A quadcopter's body is two decks held apart, with its arms clamped at the lower one. This piece does the spacing in eight places. The same piece also serves as a leg under each of the four arms.

- Keeps an arm's top face and the upper deck 20 mm apart; as a leg it is equally long.
- M3 screws enter both ends on the axis, by 5.5 to 7 mm.
- Worst pull from one screw: 340 N, when a motor is knocked.
- Moulded covers snap round some of the shanks with eyes of 5.1 mm bore, so these must be round and smooth.
- Either end may go up.
- Outdoor use on grass, in plain sight.
- 24,000 a year.

At 24,000 a year a plain round piece from the bar lathe suits. I turn it from 5 mm aluminium 6061-T6, 20 mm long, and anodise it red.

A 2.5 mm bore runs right through, so one drilling serves both threads. Each end is tapped M3 for 8.5 mm, which leaves 1.5 mm beyond the deepest screw. The two ends are alike and the piece can't be fitted the wrong way up.

Outside the thread 1 mm of wall remains. Its area is π/4 x (5² - 3²) = 12.6 mm², so the 340 N pull makes 27 MPa, which is low for this alloy.

The shank has no flats or grooves, because the covers snap onto it. Chamfers of 0.3 mm break the outer edges at both ends.

The part in CadQuery (millimetres):

```python
"""Post."""

import cadquery as cq

POST_D = 5
POST_L = 20
POST_TAP, POST_CHAMFER = 8.5, 0.3  # depth of the M3 thread in each end
M3 = 3
M3_CORE = 2.5
length = POST_L

post = (
    cq.Workplane("XY")
    .circle(POST_D / 2)
    .extrude(length)
    .edges("<Z or >Z")
    .chamfer(POST_CHAMFER)
    .faces(">Z")
    .workplane()
    .hole(M3_CORE)
    .faces(">Z")
    .workplane()
    .hole(M3, POST_TAP)
    .faces("<Z")
    .workplane()
    .hole(M3, POST_TAP)
)

result = post
```
